A pluggable optical module is closed by this label-side cover (mm; x from front, y from middle, z from the nose's underside).
- Cage: 18.35 wide; outer face z 11.9 to x 58.2, then at most 13.5 to x 92; tabs catch at x 38.2.
- Frame: seam z 8; hooks x 15.6–17.2, undersides z 10; M1.6 threads x 85, y ±7.1.
- Board: face z 9.65; 16.4 wide, 14 at x 34–68; bare margin 1; parts to z 10.95.
- Release arms: 0.4 strip, |y| to 9.08, top z 9.9, travel 2; tangs 1.5x0.9 at x 38.5, sunk 0.8 deeper; ears 2.2x0.9 at x 72.3; heels x 88.4, z 6.2–9.9.
- Port on z 8: ribbon shield 1.5 long and 7 wide at x 69.5, squeezed from 4.6 to 3.8 high; ferrule flange 7x3 at x 72.3–75.3; receptacle flange 11.3x3 at x 75.4, body 11.3x6.85 from x 78.9, latches 2.4 high to x 91.8; gate vestige 0.5 at x 80, z 11.4; plug sleeve 12.8x7.8 from x 87.4.
- Label: 22x12.4.
- Loads: latch 45 N, release 50 N.
- 200,000 yearly.

The frame offers hooks at one end and threads at the other, so this cover is levered shut. Its toes stand 0.03 mm too high for the hooks, and closing the cover takes up all play there.

It is cast in zinc with side slides, drilled, counterbored, then copper and nickel plated. The counterbores are 1.5 mm deep and sink a 1.3 mm head below the label's recess. They leave only 0.3 mm of wall outside.

Narrow ledges, about 0.54 mm wide, bear on the board's bare margin, and the ceiling is cored to z 11.1 to clear the tallest parts. Over each latch pocket a lip 0.8 mm thick runs outside the arm's tang and keeps the arm in. Stops at x 90.4 meet the heels after 2 mm. Each takes 25 N on about 1.4 mm² of strip edge, or 18 MPa. A pocket over the receptacle's gate gives 0.7 mm of room for the 0.5 mm vestige and leaves 1.2 mm of zinc.

The room for the plug's sleeve reaches z 12.0, 0.1 mm past the sleeve's top. It is 13.4 mm wide at the seam, because the draft takes 0.2 mm a side by the sleeve's top; that leaves 0.1 mm of play a side, where 13.2 mm would leave none. The 0.3 mm round at the room's floor takes more: a sharp-edged sleeve would clear it by only 0.02 mm, so a plug's edges are to be measured before the die is cut. It starts at x 86.8, since a drafted end wall begun at x 87.4 would stand 0.2 mm in the sleeve's way. The frame's half must match before its die is cut, or the plug still jams there. The frame's designer is asked for the same room in that half: to z 4.0, 13.4 mm wide at the seam and from x 86.8.

The part in CadQuery (millimetres):

```python
"""Bottom shell."""

from math import radians, tan
import cadquery as cq

WIDTH, HEIGHT, LENGTH = 18.35, 8.5, 92
HALF = WIDTH / 2
NOSE_LOW = 0
HEAT = NOSE_LOW + 3.4  # the face that the cage's heat sink rides on
BACK = HEAT + HEIGHT
NOSE_HIGH = BACK + 1.6
SEAM = 8
NOSE_X = 58.2
BACK_RAMP_X = 62.8
EDGE_R = 0.25
FRONT_X = 13.3  # where the side walls begin, behind the host's connector
TONGUE_X, TONGUE_W = 8, 13.2
HOOK_X = 15.6
HOOK_END = 17.2
HOOK_GAP = 1.5
HOOK_LOW = 10
TOE_Z = HOOK_LOW + 0.03  # oversize: closing the shell levers its toes tight under the hooks
DRAFT, END_DRAFT, POCKET_R, FLOOR_R, PLAY = 3, 1, 0.6, 0.3, 0.1
CEILING = BACK - 0.8
NOSE_CEILING = NOSE_HIGH - 1.1
LEDGE = 0.45
BULKHEAD = 1.2
TRACK_GAP = 0.3
CARD_W = 16.4
CARD_T = 1
CARD_HIGH = BACK - 2.25
CARD_LOW = CARD_HIGH - CARD_T
WAIST_X, WAIST_W, BOARD_END, BOARD_R = 34, 14, 68, 0.5
STRIP = 0.4
STROKE = 2
SLIDE_PLAY = 0.2
ARM_Y, ARM_Z, ARM_H, TIP_H = HALF - PLAY, 7.1, 5.6, 2.6  # ARM_Y: the outer face, sunk by its side play
ARM_LOW, ARM_HIGH = ARM_Z - ARM_H / 2, ARM_Z + ARM_H / 2
POCKET_Y = ARM_Y - STRIP - PLAY
SHOULDER_X, TIP_X, TIP_GAP = 38.2, 36.3, 0.3  # the QSFP-DD cage's tab catches behind the shoulder
LEAD_OUT = 0.3  # on the shoulder's edge: it lifts the cage's tab the rest of the way
DIP = 0.8
DIP_X = 42
TANG_L, TANG_H = 1.5, 0.9  # runs behind a lip of the bottom shell and keeps the arm in
EAR_X, EAR_L, EAR_H = 72.3, 2.2, 0.9
HEEL_X = 88.4
HEEL_Z = 6.2
SCREW_X = 85
SCREW_Y = 7.1
SCREW_HOLE, COUNTERBORE_D, COUNTERBORE_DEPTH = 1.7, 3.5, 1.5
LABEL_R = 0.5
RECESS_X, RECESS_L, RECESS_W, RECESS_DEPTH = 77.5, 23.5, 12.9, 0.15
OPTICAL_X = 81.3
PLUG_W = 9.7
PLUG_H = 5.05
SLEEVE_W = 12.8
SLEEVE_H = 7.8
FERRULE = (8, 6.4, 2.5)
FERRULE_FLANGE = (2, 7, 3)
KEEPER_L = 1
SHIELD_SEAT = (1.8, 7.6, 3.8)
PORT_WALL, BACKSTOP, RIBBON_SLOT = 0.8, 1, (4.4, 1.6)
FERRULE_X = OPTICAL_X - FERRULE[0]
KEEPER_X = FERRULE_X - KEEPER_L
SHIELD_X = KEEPER_X - BACKSTOP - SHIELD_SEAT[0]
ROOM_END = SHIELD_X - PORT_WALL
FLANGE_X, FLANGE, NECK = FERRULE_X + FERRULE_FLANGE[0] + PLAY, (1.5, 11.3, 3), (8.6, 4.6)
ROOT = -1.4
ROOT_T = 1
LATCH_H = 2.4
FLEX_X = 86
MOUTH_X = 87.4
CHANNEL_H = LATCH_H + 4 * PLAY  # the latches' room in the shells
SOCKET_H = PLUG_H / 2 + PORT_WALL + 2 * PLAY  # the receptacle's room in each shell
MOUTH_H = SLEEVE_H / 2 + PLAY  # the plug sleeve's room in each shell
GATE_X, GATE_ROOM = ROOT + PLAY, (2.6, 5, 0.6)  # the receptacle's gate, and the bottom shell's pocket for its vestige


def block(x0, x1, y0, y1, z0, z1):
    return cq.Workplane("XY", origin=(x0, y0, z0)).box(x1 - x0, y1 - y0, z1 - z0, centered=False)


def both_sides(*shapes):
    return [*shapes, *(s.mirror("XZ") for s in shapes)]


def cut_all(body, tools):
    for tool in tools:
        body = body.cut(tool)
    return body


def join_all(body, additions):
    for addition in additions:
        body = body.union(addition)
    return body


def drafted(x0, x1, w, z0, z1, y=0):
    """A cored pocket with round corners that narrows from z0 to its floor at z1."""
    outline = cq.Sketch().rect(x1 - x0, w).vertices().fillet(POCKET_R)
    return (
        cq.Workplane("XY", origin=((x0 + x1) / 2, y, z0))
        .placeSketch(outline)
        .extrude(z1 - z0, taper=DRAFT)
        .faces(">Z").edges().fillet(FLOOR_R)
    )


def board_plan(x0, x1, more, z0, z1, cored=False):
    """The board's stepped outline, wider by `more` a side, from z0 to z1."""
    wide, narrow, step = CARD_W / 2 + more, WAIST_W / 2 + more, WAIST_X + more
    side = [(x0, -wide), (step, -wide), (step, -narrow), (x1, -narrow)]
    points = side + [(x, -y) for x, y in side[::-1]]
    outline = cq.Wire.makePolygon([cq.Vector(x, y, 0) for x, y in points], close=True)
    plan = cq.Sketch().face(outline).vertices(None if cored else "not <X").fillet(BOARD_R)
    prism = cq.Workplane("XY", origin=(0, 0, z0)).placeSketch(plan)
    if cored:
        return prism.extrude(z1 - z0, taper=DRAFT).faces(">Z").edges().fillet(FLOOR_R)
    return prism.extrude(z1 - z0)


def track_room(x):
    """Keeps a bulkhead off the tracks that pass it."""
    y = CARD_W / 2 - LEDGE
    return block(x - 1, x + BULKHEAD + 1, -y, y, CARD_LOW - TRACK_GAP, CARD_HIGH + TRACK_GAP)


def latch_pockets():
    """Where the slider's arms dip in, so that the cage's tabs can drop behind the shoulders."""
    y, low, high = POCKET_Y - DIP, ARM_LOW - SLIDE_PLAY, ARM_HIGH + SLIDE_PLAY
    tip = TIP_H / 2 + SLIDE_PLAY + PLAY
    lead_out = (
        cq.Workplane("XY", origin=(0, 0, low))
        .polyline([(SHOULDER_X - 2 * LEAD_OUT, HALF), (SHOULDER_X, HALF - LEAD_OUT), (SHOULDER_X, HALF)])
        .close()
        .extrude(high - low)
    )
    return both_sides(block(SHOULDER_X, DIP_X + STROKE + 0.3, y, HALF, low, high),
                      block(TIP_X - TIP_GAP, SHOULDER_X, y, HALF, ARM_Z - tip, ARM_Z + tip), lead_out)


def arm_pockets(end):
    return both_sides(block(DIP_X, end, POCKET_Y, HALF, ARM_LOW - SLIDE_PLAY, ARM_HIGH + SLIDE_PLAY))


def port_pockets():
    """One shell's half of the seats for shield, ferrule and receptacle, with the backstop left between them."""
    def seat(x0, x1, w, h):
        return block(x0, x1, -w / 2, w / 2, SEAM - h / 2, SEAM + h / 2)
    socket_x, latch_w = OPTICAL_X + ROOT - ROOT_T - POCKET_R, PLUG_W + 2 * PORT_WALL
    socket_z = SEAM + SOCKET_H
    # the screws pass the latches' room in the open, so that no foil of zinc stands between them
    notch = (
        cq.Workplane("XY", origin=(SCREW_X, 0, SEAM - CHANNEL_H / 2))
        .slot2D(2 * SCREW_Y + SCREW_HOLE, SCREW_HOLE, 90)
        .extrude(CHANNEL_H)
    )
    return [seat(ROOM_END - 1, KEEPER_X, *RIBBON_SLOT), seat(SHIELD_X, SHIELD_X + SHIELD_SEAT[0], *SHIELD_SEAT[1:]),
            seat(KEEPER_X, FLANGE_X, *(size + 2 * PLAY for size in FERRULE_FLANGE[1:])),
            seat(FLANGE_X - PLAY, FLANGE_X + FLANGE[0] + PLAY, *(size + 2 * PLAY for size in FLANGE[1:])),
            seat(FLANGE_X - PLAY, socket_x + 1, *(size + 2 * PLAY for size in NECK)),
            drafted(socket_x, OPTICAL_X, latch_w + 0.6, SEAM, socket_z),
            drafted(socket_x + 1, MOUTH_X + 1, PLUG_W + 0.6, SEAM, socket_z),
            seat(socket_x + 1, MOUTH_X + 1, latch_w + 0.6, CHANNEL_H), notch,
            drafted(FLEX_X, MOUTH_X + 1, SLEEVE_W - 0.4, SEAM, SEAM + CHANNEL_H / 2 + FLOOR_R),  # room for the latches to spread
            # room for the MPO plug's sleeve, begun early so that its end wall and round corners stay clear
            drafted(MOUTH_X - POCKET_R, LENGTH + 2, SLEEVE_W + 0.6, SEAM, SEAM + MOUTH_H)]


def port_end(low, parting, high):
    """A shell's end from the side, drafted both ways from the die's parting."""
    return [(LENGTH - abs(z - parting) * tan(radians(END_DRAFT)), z) for z in (low, parting, high)]


def tang_groove():
    """Over the latch pocket; its outer wall is the lip, with a lead-in for the tang."""
    inner, lip, low, high = POCKET_Y - DIP, ARM_Y - DIP + PLAY, ARM_HIGH + SLIDE_PLAY, ARM_HIGH + TANG_H + SLIDE_PLAY
    return (
        cq.Workplane("YZ", origin=(SHOULDER_X, 0, 0))
        .polyline([(inner, SEAM), (POCKET_Y, SEAM), (POCKET_Y, low), (lip, low + 0.3), (lip, high), (inner, high)])
        .close()
        .extrude(TANG_L + STROKE + 0.6)
    )


def bottom_casting():
    toe_x, toe_y = HOOK_X + PLAY, CARD_W / 2 + 2 * PLAY
    shell = (
        cq.Workplane("XZ", origin=(0, HALF, 0))
        .polyline([(TONGUE_X, CEILING), (FRONT_X, CEILING), (FRONT_X + CEILING - TOE_Z, TOE_Z), (HOOK_END, TOE_Z), (HOOK_END, SEAM),
                   *port_end(SEAM, SEAM + MOUTH_H, NOSE_HIGH),
                   (BACK_RAMP_X, NOSE_HIGH), (NOSE_X, BACK), (TONGUE_X + 0.4, BACK), (TONGUE_X, BACK - 0.4)])
        .close()
        .extrude(WIDTH)
        .edges().filter(lambda e: abs(e.Center().y) > HALF - 0.01 and e.Center().z > BACK - 0.01)
        .fillet(EDGE_R)
    )
    # the tongue over the card, and the toes that go under the hooks
    beside_tongue = (
        cq.Workplane("XY", origin=(0, 0, TOE_Z))
        .polyline([(TONGUE_X, TONGUE_W / 2 - 0.5), (TONGUE_X + 0.5, TONGUE_W / 2), (FRONT_X, TONGUE_W / 2), (FRONT_X, CARD_W / 2),
                   (HOOK_END + HOOK_GAP, CARD_W / 2), (HOOK_END + HOOK_GAP, HALF), (TONGUE_X, HALF)])
        .close()
        .extrude(BACK - TOE_Z)
    )
    shell = cut_all(shell, both_sides(beside_tongue))
    toe = (
        cq.Workplane("XZ", origin=(0, HALF, 0))
        .polyline([(toe_x, SEAM + 0.3), (HOOK_END, SEAM), (HOOK_END, TOE_Z), (toe_x, TOE_Z)])
        .close()
        .extrude(HALF - toe_y)
    )
    shell = join_all(shell, both_sides(toe))
    shell = (
        shell.cut(board_plan(HOOK_X, BOARD_END + PLAY, PLAY, SEAM, CARD_HIGH))
        .cut(board_plan(HOOK_END + BULKHEAD, ROOM_END, -LEDGE, SEAM, CEILING, cored=True))
        .cut(track_room(HOOK_END))
        .cut(drafted(BACK_RAMP_X, ROOM_END - 0.5, WAIST_W - 2 * LEDGE - 1, CEILING, NOSE_CEILING))
    )
    shell = cut_all(shell, port_pockets() + latch_pockets() + arm_pockets(HEEL_X + STROKE))
    gate_x, (length, width, depth) = OPTICAL_X + GATE_X, GATE_ROOM
    shell = shell.cut(drafted(gate_x - length / 2, gate_x + length / 2, width, SEAM, SEAM + SOCKET_H + depth))
    shell = cut_all(shell, both_sides(
        block(EAR_X - SLIDE_PLAY, EAR_X + EAR_L + STROKE + 0.3, POCKET_Y, HALF, ARM_HIGH, ARM_HIGH + EAR_H + SLIDE_PLAY),
        tang_groove(), drafted(SHIELD_X, KEEPER_X + 2.2, 2.6, SEAM, NOSE_CEILING, y=5.7)))
    # stops for the slider's heels
    shell = join_all(shell, both_sides(block(HEEL_X + STROKE, LENGTH, toe_y, HALF, HEEL_Z + SLIDE_PLAY, SEAM)))
    recess = (
        cq.Workplane("XY", origin=(RECESS_X, 0, NOSE_HIGH - RECESS_DEPTH))
        .rect(RECESS_L, RECESS_W)
        .extrude(RECESS_DEPTH)
        .edges("|Z").fillet(LABEL_R)
    )
    return shell.cut(recess)


result = (
    bottom_casting()
    .copyWorkplane(cq.Workplane("XY", origin=(0, 0, NOSE_HIGH)))
    .pushPoints([(SCREW_X, SCREW_Y), (SCREW_X, -SCREW_Y)])
    .cboreHole(SCREW_HOLE, COUNTERBORE_D, COUNTERBORE_DEPTH, NOSE_HIGH - SEAM)
)
```
